This plate joins a sliding guide block to the upright of a robot's travelling bridge, and carries the bridge's wiring outboard. The datum is the middle of the block's top, with x outboard and y to the rear. The block is 50 × 90 mm, with M4 threads at x ±19, y ±37. The upright stands on the plate over x ±12.5, y −1 to 59, with M5 threads at y 8 and 42. A junction box of 45 × 85 mm is centred at (53.5, 41.5), fixed at x 35 and 72, y 3 and 80. Its board is fixed at x 38 and 69, y 15.5 and 64.5. Two cables rise to plugs at (51, 45) and (65, 45). A cable chain hangs below, fixed at x 52.5, y 8 and 16. The drive pushes with up to 360 N along y. This side sets the bridge's position. Yearly need: 20.

Because this side is the reference, the plate must not shift on its block. Four countersunk M4 screws centre it, and shared between them the 360 N is 90 N each. Two M5 screws enter the upright from below, countersunk so that the plate lies flat on the block.

It is milled from 6061, 6 mm thick, which sinks both sizes of head and gives the M3 threads for board and chain twelve turns.

The wing for the wiring is part of the plate, reaching to x 78, so no separate bracket has to be made and aligned. A slot of 37 × 14 mm under the plugs lets both cables rise straight from the chain into the box. The wing's corners have a 6 mm radius.

The part in build123d (millimetres):

```python
"""Right sole plate. Its countersunk screws centre it on the right guide, which is the reference."""

from build123d import *

CLEAR = {2: 2.4, 3: 3.4, 4: 4.5, 5: 5.5, 6: 6.6}
COUNTERSINK = 2.24  # ISO 10642 head, in diameters
SIDE_X = 184  # rails, Y shafts, Y screws and uprights
RAIL = 50
Y_BLOCK_L = 90
Y_BLOCK_Y = 141
SOLE_T, SOLE_SCREW_PITCH, UPRIGHT_SCREW_YS = 6, (38, 74), (8, 42)
WING_X, WING_FROM, WING_TO, WING_R = 78, -7, 87, 6  # the right sole plate carries chain and junction box
WING_SLOT = (53.5, 44, 37, 14)  # x, y, length, width of the cable way
X_Y = 166
UPRIGHT_BACK = 34
Y_CHAIN = dict(pitch=26, high=17, wide=19, cheek=1.4, bar=11, pad=2)
Y_CHAIN_X = 236.5
Y_CHAIN_END = 140
BOX_AT = (53.5, 41.5)
BOX_SCREWS = (37, 77)
JUNCTION_HOLES = (31, 49)
JUNCTION_AT = (53.5, 40)
UP = (0, 0, 1)
DOWN = (0, 0, -1)
UNDER = (Align.CENTER, Align.CENTER, Align.MAX)
BOTH = (-1, 1)


def facing(way, *points):
    """Places on a face whose outward normal is way."""
    return [Plane(origin=p, z_dir=way).location for p in points]


def corners(size, at=(0, 0)):
    return [(at[0] + i * size[0] / 2, at[1] + j * size[1] / 2) for i in BOTH for j in BOTH]


def drill(places, d, depth):
    with Locations(*places):
        Cylinder(d / 2, depth, align=UNDER, mode=Mode.SUBTRACT)


def sink(places, d, top):
    with Locations(*places):
        Cone(d / 2, top / 2, (top - d) / 2, align=UNDER, mode=Mode.SUBTRACT)


def countersink(places, d, depth):
    drill(places, CLEAR[d], depth)
    sink(places, CLEAR[d], COUNTERSINK * d)


SOLE_SCREWS = corners(SOLE_SCREW_PITCH)
SOLE_TOP_SCREWS = facing(UP, *[(x, y, SOLE_T) for x, y in SOLE_SCREWS])
SOLE_UNDER_SCREWS = facing(DOWN, *[(0, y, 0) for y in UPRIGHT_SCREW_YS])
BOX_SCREW_PLACES = facing(DOWN, *[(x, y, 0) for x, y in corners(BOX_SCREWS, BOX_AT)])
JUNCTION_POSTS = facing(UP, *[(x, y, SOLE_T) for x, y in corners(JUNCTION_HOLES, JUNCTION_AT)])


def link_holes(chain):
    """The two screws of an end link, along it from its first pin."""
    return [chain["pitch"] / 2 + s * 4 for s in BOTH]


def sole_plan():
    """From the front of the Y block to the back of the upright."""
    with BuildSketch() as plan:
        with Locations((0, -Y_BLOCK_L / 2)):
            Rectangle(RAIL, X_Y + UPRIGHT_BACK - Y_BLOCK_Y + Y_BLOCK_L / 2, align=(Align.CENTER, Align.MIN))
    return plan.sketch


with BuildPart() as sole:
    with BuildSketch() as plan:
        add(sole_plan())
        with Locations((RAIL / 2, WING_FROM)):
            Rectangle(WING_X - RAIL / 2, WING_TO - WING_FROM, align=Align.MIN)
        fillet([v for v in plan.vertices() if v.X > 0 and v.Y >= WING_FROM], WING_R)
        with Locations(WING_SLOT[:2]):
            SlotOverall(*WING_SLOT[2:], mode=Mode.SUBTRACT)
    extrude(amount=SOLE_T)
    countersink(SOLE_TOP_SCREWS, 4, SOLE_T)
    countersink(SOLE_UNDER_SCREWS, 5, SOLE_T)
    drill(BOX_SCREW_PLACES, CLEAR[3], SOLE_T)
    drill(JUNCTION_POSTS, 3, SOLE_T)  # M3
    drill(facing(DOWN, *[(Y_CHAIN_X - SIDE_X, Y_CHAIN_END - Y_BLOCK_Y + at, 0) for at in link_holes(Y_CHAIN)]), 3, SOLE_T)  # M3

result = sole.part
```
